- Datum: frame centre, X forward, z = 0 on top of the lower plate. The upper plate's underside is at z = 19; both plates are 1.21 mm thick and reach x = 101 or more.
- This part closes the front of a quadcopter's frame and takes in half a litre of cooling air a second. Spray must run back out.
- It holds two posts, 5 mm across, at (85.5, ±27). They stand out 2 mm above and below, into holes in the plates.
- A power socket, 15.6 wide, fills z = 5.6 to 13.8 and ends at x = 94. It is already in place when this part slides in from the front.
- Two guides for the power key are screwed to the front at y = ±24, z = 9.5, with 2.2 mm thread-forming screws that enter 5 mm.
- Arms pass the ends: hexagonal tubes, 19 across flats, from (76, ±51.3) outward at 49° to X.
- 100 a year, for outdoor use.

Sloping air slots, bosses and a thin wall in one piece suit printing, and ASA suits the sun. It is printed on its front face, with supports under the bosses.

The wall is 1.4 mm thick and 120 mm long, with its face at x = 95. Ribs 5.5 mm deep run along top and bottom, past the openings that weaken it.

Each side has three slots, 16 mm wide and 2.8 mm high, that climb 4 mm inward. The inner sill is thus 1.2 mm above the outer lintel, and drops run out. Across their slope the six slots give about 190 mm², so the air enters at less than 3 m/s.

The posts hang 2 mm below the band, so it must be lifted while it slides in. The socket's opening is therefore 11.4 mm high, with the spare height below the socket. Pads behind the wall take the guide screws in 1.7 mm pilots, 6 mm deep.

The model, in CadQuery:

```python
"""Nose band. Lets the power key through, and takes in cooling air beside the clips."""

import math

import cadquery as cq

SIDES = (1, -1)
MOTOR_PITCH = 480
ARM_ANGLE, ARM_Z = 49, 161
ARM_AF = 19
ARM_ROOT = -250
GLUE_GAP = 0.2
ARM_POST_D = 5
DECK_Z = ARM_Z - ARM_AF / 2
BAND_T = 1.4
BAND_BOSS_D = 8
BAND_GAP = 0.3
BAND_FOOT_W, BAND_FOOT_T = 5.5, 1.6
PILOT_L = 2
NOSE_BAND_X = 95
NOSE_BAND_L = 120
CLIP_Y = 24
CLIP_W = 7
NOSE_VENTS = (40, 16)
VENT_Z, VENT_H, VENT_PITCH, VENT_RISE, VENT_MOUTH, VENT_COUNT = 2, 2.8, 4.2, 4, 0.8, 3
SHELL_NOSE = 92.5
SHELL_WALL = 1
LUG_BOLT = (6, 27)
NOSE_BOLT_X = SHELL_NOSE - SHELL_WALL - LUG_BOLT[0]
BOARD_T = 1.6
POWER_LIFT = 4
POWER_Z = DECK_Z + POWER_LIFT
POWER_TOP = POWER_Z + BOARD_T
XT60_W = 15.6
XT60_H = 8.2


def arm_rooms():
    """The four arms with a gap round them, as the bands meet them."""
    return (
        cq.Workplane("YZ", origin=(ARM_ROOT, 0, 0))
        .polygon(6, (ARM_AF + 2 * BAND_GAP) / math.cos(math.pi / 6))
        .extrude(70)
        .rotate((0, 0, 0), (0, 0, 1), ARM_ANGLE)
        .translate((MOTOR_PITCH / 2, MOTOR_PITCH / 2, ARM_Z - DECK_Z))
        .mirror("XZ", union=True)
        .mirror("YZ", union=True)
    )


def louvres(x, inward, middle, width):
    """Two blocks behind a band's face at x, and their slots, which climb by more than their height: drops run back out."""
    blocks = (
        cq.Workplane("XY")
        .pushPoints([(x + inward * BAND_FOOT_W / 2, s * middle) for s in SIDES])
        .rect(BAND_FOOT_W, width + 2 * BAND_T)
        .extrude(ARM_AF)
    )
    sill = [(0, 0), (VENT_MOUTH, 0), (BAND_FOOT_W - VENT_MOUTH, VENT_RISE), (BAND_FOOT_W, VENT_RISE)]
    outline = sill + [(u, z + VENT_H) for u, z in reversed(sill)]
    slots = cq.Workplane("XZ", origin=(0, middle, 0))
    for k in range(VENT_COUNT):
        slots = slots.polyline([(x + inward * u, VENT_Z + k * VENT_PITCH + z) for u, z in outline]).close()
    slots = slots.extrude(width / 2, both=True).mirror("XZ", union=True)
    return blocks, slots


CLIP_PILOT = 1.7  # for a 2.2 mm thread-forming screw
KEY_Z = POWER_TOP + XT60_H / 2
CLIP_L = NOSE_BAND_X - NOSE_BOLT_X - 1.5

blocks, slots = louvres(NOSE_BAND_X, -1, *NOSE_VENTS)
bolts = cq.Workplane("XY").pushPoints([(NOSE_BOLT_X, s * LUG_BOLT[1]) for s in SIDES])
clips = (
    cq.Workplane("XY")
    .pushPoints([(NOSE_BAND_X - CLIP_L / 2, s * (CLIP_Y + 1)) for s in SIDES])
    .rect(CLIP_L, CLIP_W)
    .extrude(ARM_AF)
)
band = (
    cq.Workplane("XY")
    .center(NOSE_BAND_X - BAND_T / 2, 0)
    .rect(BAND_T, NOSE_BAND_L)
    .extrude(ARM_AF)
    .union(clips)
    .union(bolts.circle(BAND_BOSS_D / 2).extrude(ARM_AF))
    .cut(bolts.circle(ARM_POST_D / 2 + GLUE_GAP).extrude(ARM_AF))
)

# ribs past the opening and the vents
for z in (0, ARM_AF - BAND_FOOT_T):
    band = band.union(
        cq.Workplane("XY", origin=(NOSE_BAND_X - BAND_FOOT_W / 2, 0, z))
        .box(BAND_FOOT_W, NOSE_BAND_L, BAND_FOOT_T, centered=(True, True, False))
    )

# deep enough to pass the socket with the posts lifted
key = (
    cq.Workplane("XY", origin=(NOSE_BAND_X, 0, KEY_Z - DECK_Z - PILOT_L / 2))
    .box(6, XT60_W + 1.2, XT60_H + 1.2 + PILOT_L)
)
pilots = (
    cq.Workplane("YZ", origin=(NOSE_BAND_X, 0, 0))
    .pushPoints([(s * CLIP_Y, ARM_AF / 2) for s in SIDES])
    .circle(CLIP_PILOT / 2)
    .extrude(-6)
)

result = band.cut(key).cut(pilots).union(blocks).cut(slots).cut(arm_rooms())
```
